Design the passage that carries gas round a right angle between two 316L stainless end fittings in a vacuum line. Take the centre of the first fitting's seat as origin, with the passage leaving along +Z; the second seat lies in the plane y = 95.25 mm, centred at z = 95.25 mm, and faces back along −Y. Each fitting has a socket 65.6 mm in diameter and 5.65 mm deep, with a 0.2 mm chamfer at its mouth, ending in a lip 1.85 mm thick with a 60.4 mm bore, to which the passage is joined for good, helium tight and with no step in the bore. It must pass 150 l/s of air in molecular flow (12 d³/l, in cm, as for a length within a long line of the same bore), and stand the atmosphere outside, 50 N m of bending and bakes at 150 °C. Yearly need: 1,000.

Two straight tubes mitred at the corner would run 190.5 mm and pass only 139 l/s, with an extra weld to leak. A quarter arc of 95.25 mm radius joins the seats in 150 mm and passes 12 × 6.04³ / 15.0 = 176 l/s. That holds within a long line; alone between two chambers, with the loss at its mouth, it would pass only about 105 l/s.

The tube is 316L like the fittings, 65 mm outside with a 2.3 mm wall. That makes its bore flush with the 60.4 mm lips, and its square ends can be fused to them from inside without filler.

It is bent over a mandrel with a clamp length at each end, then sawn back to the arc, so no straight remains. The curve therefore starts inside the socket and leaves about 0.06 mm at the tight side; the ends must be round. Bending leaves them slightly oval, so they are pressed to size after sawing.

The outer wall thins to about 1.7 mm. There 50 N m gives roughly 10 MPa, perhaps three times that as the bend flattens, and buckling under outside pressure stays far above 1 bar.

CAD program (build123d, mm):

```python
"""Bent tube. Starts at the origin along +Z and bends toward +Y. The ends stay square, for welding without filler."""

from build123d import *

TUBE_D = 65  # outside; not 2.5 inch tube, which is 63.5
WALL = 2.3
BEND_R = 3.75 * IN
BEND_ANGLE = 90

with BuildPart() as tube:
    with BuildSketch():
        Circle(TUBE_D / 2)
        Circle(TUBE_D / 2 - WALL, mode=Mode.SUBTRACT)
    revolve(axis=Axis((0, BEND_R, 0), (-1, 0, 0)), revolution_arc=BEND_ANGLE)

result = tube.part
```
